Inside a vacuum-worked silicone gripper, this plate holds the element's lip up against a housing and closes the air chamber. Datum: the lip's underside; heights are upward.

- Lip: inner radius 39 mm, with a groove under it to radius 42 mm, 1.4 mm high. A cuff above it, its top at 8 mm, has a free bore narrowing from radius 40.3 mm at its mouth to 38.5 mm and three notches of radius 1.6 mm, centred at radius 38.5 mm.
- The plate must enter through that cuff.
- Four M6 screws on a 50 mm circle reach down from 17.9 to 9.9 mm. Steel sleeves, 8 mm across, end at 17.9 mm and press with 2,900 N each.
- Housing sockets there: 15.2 mm across, one with a 3.2 mm slot toward the axis. First notch: 15 degrees anticlockwise of it, from above.
- Air outlet through a 2 mm O-ring at 23.4 mm, in a 17.2 mm bore.
- The chamber's floor, at -9.4 mm, rises 20 mm in its middle.
- Load 97 N sideways or down; lip pressure about 640 N; air from 0.7 bar of vacuum to 0.3 bar of pressure.
- 3,000 a year.

An upturned cup in PA6-GF30 does all three jobs: ledge, ceiling and air outlet. It is injection moulded in a two-plate tool. The ribs, the tab and the top 3 mm of the bosses have 0.5 degrees of draft, widening downward from their nominal size at the top. With straight walls they would drag on the steel as the plate leaves the tool, the tab over more than 6 mm. In the top 3 mm the draft adds 0.03 mm a side, within the sockets' 0.1 mm of play.

The ledge is 1.4 mm thick and reaches radius 42 mm to fill the lip's groove. Below it a 35 degree cone narrows to 39 mm, which opens the cuff as the plate goes in. Three round keys, 1 mm proud, enter the notches.

The ceiling is at 7 mm, with a dome to 11 mm in the middle. That leaves 20.4 mm over the floor, more than its 20 mm rise. Four grooves, 3 mm wide and 0.8 mm deep, keep air moving if the floor touches.

The 15 mm bosses have tapered blind holes for steel heat-set inserts, so sleeve and screw meet steel and their force stays out of the plastic. Under each hole 1.9 mm of plastic keeps the chamber tight. One boss has a tab for the slotted socket. Ribs 3.3 mm high stiffen the deck. The nipple is 14 mm across at the O-ring, for 20 % squeeze, with a 9 mm bore.

The model, in FreeCAD:

```python
"""Clamp plate. An upturned cup, the chamber's ceiling. The screws draw it up until its bosses seat, and its ledge presses the element's lip on the housing's rim."""

import math
import FreeCAD as App
import Part
from FreeCAD import Vector

BOLT_R = 25
BOLTS = 4
BOLT_ANGLE = 45  # of the first boss, from +X
FLANGE_T = 4.9
GLAND_L = 2.7
DRAFT, SLIDE_DRAFT = 1, 0.6
FINE_DRAFT = 0.5  # of bosses, tab and ribs: stays within the play of the housing's sockets
LEAD, EDGE_ROUND = 0.4, 0.4  # lead-in chamfers, and rounded edges
HOUSING_H = 17.5
WALL, RIB_W, ROOT_ROUND = 2.5, 1.5, 0.6  # of housing and clamp plate
PLAY = 0.2  # between moulded pilots and their seats
PILOT_H = 2  # of the housing's pilot, which backs the O-ring
SOCKET_H = 2  # collars and ribs under the roof
LIP_Z, LEDGE_R, LEDGE_T, LEDGE_ROUND = 58, 42, 1.4, 0.8  # the ledge reaches under the housing's rim
NOSE_R, NOSE_ANGLE = 39, 35  # the cone under the ledge opens the element's cuff
PLATE_R, CEILING_H = 39, 7
DOME_R, DOME_TOP_R, DOME_H = 20, 10, 4  # room for the floor's stroke, between the bosses
PLATE_RIB_H = 3.3
NIPPLE_D, NIPPLE_BORE, NIPPLE_PROUD = 14, 9, 7  # stands above the housing
BOSS_D = 15
TAB_W, TAB_L = 3, 2.5  # on one boss: lets the housing seat one way round only
KEY_R, KEY_PROUD = 1.5, 1  # three round keys clock the fingers to the plate
GROOVE_W, GROOVE_DEPTH, GROOVE_END = 3, 0.8, 33  # lead the air past the floor when it lies on the ceiling
FINGERS = 3
BAND_TOP = 60.5
INSERT_D, INSERT_L, INSERT_TAPER, INSERT_TIGHT = 8.7, 8, 2, 0.35  # the hole is so much under the knurl
LIMITER_L = 7
HOUSING_TOP = BAND_TOP + HOUSING_H
O_RING_Z = HOUSING_TOP + PILOT_H + GLAND_L / 2
WASHER_Z = HOUSING_TOP + FLANGE_T
BOSS_Z = WASHER_Z - LIMITER_L
PORT_ANGLE = -45
FINGER_ANGLE = 15
UP = Vector(0, 0, 1)


def tan(degrees):
    return math.tan(math.radians(degrees))


def turned(*points):
    """A solid of revolution about Z, from corners given as (radius, height) or (radius, height, rounding)."""
    corners = []
    for i, (x, z, *rounding) in enumerate(points):
        corner = Vector(x, 0, z)
        if not rounding:
            corners.append((corner, corner, corner))
            continue
        before, after = points[i - 1], points[(i + 1) % len(points)]
        a = (Vector(before[0], 0, before[1]) - corner).normalize()
        b = (Vector(after[0], 0, after[1]) - corner).normalize()
        half = a.getAngle(b) / 2
        reach = rounding[0] / math.tan(half)
        middle = corner + (a + b).normalize() * (rounding[0] / math.sin(half) - rounding[0])
        corners.append((corner + a * reach, middle, corner + b * reach))
    edges = []
    for i, (start, middle, end) in enumerate(corners):
        if len(points[i]) == 3:
            edges.append(Part.Arc(start, middle, end).toShape())
        edges.append(Part.LineSegment(end, corners[(i + 1) % len(corners)][0]).toShape())
    return Part.Face(Part.Wire(edges)).revolve(Vector(), UP, 360)


def drafted(d, length, draft=SLIDE_DRAFT, base=Vector(), direction=UP):
    """A boss or a core pin that stands on the base point and narrows to d at its far end."""
    return Part.makeCone(d / 2 + length * tan(draft), d / 2, length, base, direction)


def drafted_bar(start, end, width, height):
    """A bar along X with the given foot, which narrows upward on all sides."""
    flare = height * tan(FINE_DRAFT)
    bar = Part.makeWedge(start, 0, -width / 2, -width / 2 + flare, start + flare,
                         end, height, width / 2, width / 2 - flare, end - flare)
    return bar.rotated(Vector(), Vector(1, 0, 0), 90)


def polar(shape, count, angle=0):
    """Copies of a shape, evenly spaced around Z."""
    return [shape.rotated(Vector(), UP, angle + i * 360 / count) for i in range(count)]


def bolt_circle(shape):
    return polar(shape, BOLTS, BOLT_ANGLE)


def bosses(height):
    """The clamp plate's four bosses, which widen downward; the first has a tab toward the axis."""
    flare = height * tan(FINE_DRAFT)
    boss = drafted(BOSS_D, height, FINE_DRAFT, Vector(BOLT_R, 0, 0))
    tab = drafted_bar(BOLT_R - BOSS_D / 2 - TAB_L - flare, BOLT_R, TAB_W + 2 * flare, height)
    first = boss.fuse(tab).removeSplitter()
    # The tab's upright edges
    uprights = [e for e in first.Edges
                if math.hypot(e.CenterOfMass.x, e.CenterOfMass.y) < BOLT_R - BOSS_D / 3
                and 0.1 < e.CenterOfMass.z < height - 0.1]
    first = first.makeFillet(0.8, uprights)
    return [first.rotated(Vector(), UP, BOLT_ANGLE)] + bolt_circle(boss)[1:]


def ceiling(lift=0):
    """The chamber's ceiling from the axis to the foot of its dome, as (radius, height over the ledge)."""
    return [(0, CEILING_H + DOME_H + lift), (DOME_TOP_R, CEILING_H + DOME_H + lift), (DOME_R, CEILING_H + lift)]


def air_grooves():
    """Four grooves across the ceiling, between the bosses."""
    grooves = turned((0, 0), (GROOVE_END, 0), (GROOVE_END, CEILING_H + GROOVE_DEPTH), *reversed(ceiling(GROOVE_DEPTH)))
    bar = Part.makeBox(2 * PLATE_R, GROOVE_W, CEILING_H + DOME_H + WALL, Vector(-PLATE_R, -GROOVE_W / 2, 0))
    cross = bar.fuse(bar.rotated(Vector(), UP, 90)).removeSplitter()
    return grooves.common(cross)


deck, seat, top = CEILING_H + WALL, BOSS_Z - LIP_Z, HOUSING_TOP + NIPPLE_PROUD - LIP_Z
nose = (NOSE_R, -LEDGE_T - (LEDGE_R - NOSE_R) / tan(NOSE_ANGLE))
eave, heel = (PLATE_R - WALL - CEILING_H * tan(DRAFT), CEILING_H), (PLATE_R - WALL, 1)
brow = (PLATE_R - deck * tan(DRAFT), deck)

# The cup with its nose and ledge
plate = turned((0, heel[1]), heel, (*nose, 1), (LEDGE_R, -LEDGE_T, 1), (LEDGE_R, 0, LEDGE_ROUND),
               (PLATE_R, 0, EDGE_ROUND), (*brow, 2), *reversed(ceiling(WALL)))

# Keys for the element's cuff
key = drafted(2 * KEY_R, CEILING_H, base=Vector(PLATE_R + KEY_PROUD - KEY_R, 0, 0))
key = key.makeChamfer(LEAD, [e for e in key.Edges if e.CenterOfMass.z > CEILING_H - 0.01])
plate = plate.fuse(polar(key, FINGERS, FINGER_ANGLE - PORT_ANGLE)).removeSplitter()

# Blind bosses for the inserts, and ribs
plate = plate.fuse([boss.translated(Vector(0, 0, deck)) for boss in bosses(seat - deck)]).removeSplitter()
plate = plate.makeChamfer(LEAD, [e for e in plate.Edges if e.CenterOfMass.z > seat - 0.01])
collar = drafted(BOSS_D + PLAY, seat - deck - SOCKET_H - 1, DRAFT, Vector(BOLT_R, 0, deck))
plate = plate.fuse(bolt_circle(collar)).removeSplitter()
flare = PLATE_RIB_H * tan(FINE_DRAFT)
rib = drafted_bar(DOME_TOP_R, PLATE_R - WALL + flare, RIB_W + 2 * flare, PLATE_RIB_H)  # the ribs start inside the dome
plate = plate.fuse(polar(rib.translated(Vector(0, 0, deck)), 2 * BOLTS)).removeSplitter()
core_pin = drafted(INSERT_D - INSERT_TIGHT - 2 * (INSERT_L + 1) * tan(INSERT_TAPER), INSERT_L + 1, INSERT_TAPER,
                   Vector(BOLT_R, 0, seat), Vector(0, 0, -1))
plate = plate.cut(bolt_circle(core_pin))

# Nipple
side = [(NIPPLE_D / 2 + (O_RING_Z - LIP_Z - z) * tan(SLIDE_DRAFT), z) for z in (deck, top - 1.5)]
nipple = turned((0, deck), *side, (NIPPLE_D / 2 - 0.6, top), (0, top))
plate = plate.fuse(nipple).removeSplitter()
root = [e for e in plate.Edges
        if isinstance(e.Curve, Part.Circle)
        and abs(e.Curve.Center.z - deck - DOME_H) < 0.01
        and e.Curve.Radius < DOME_TOP_R - 1]
plate = plate.makeFillet(ROOT_ROUND, root)

# The chamber, the air hole and the grooves
apex, *dome = ceiling()
chamber = turned((0, heel[1]), heel, (*eave, 1), *[(*point, 4) for point in reversed(dome)], apex)
plate = plate.cut(chamber)
plate = plate.cut(drafted(NIPPLE_BORE, top - deck, base=Vector(0, 0, deck)))
plate = plate.cut(air_grooves())

result = plate.removeSplitter()
Part.show(result)
```
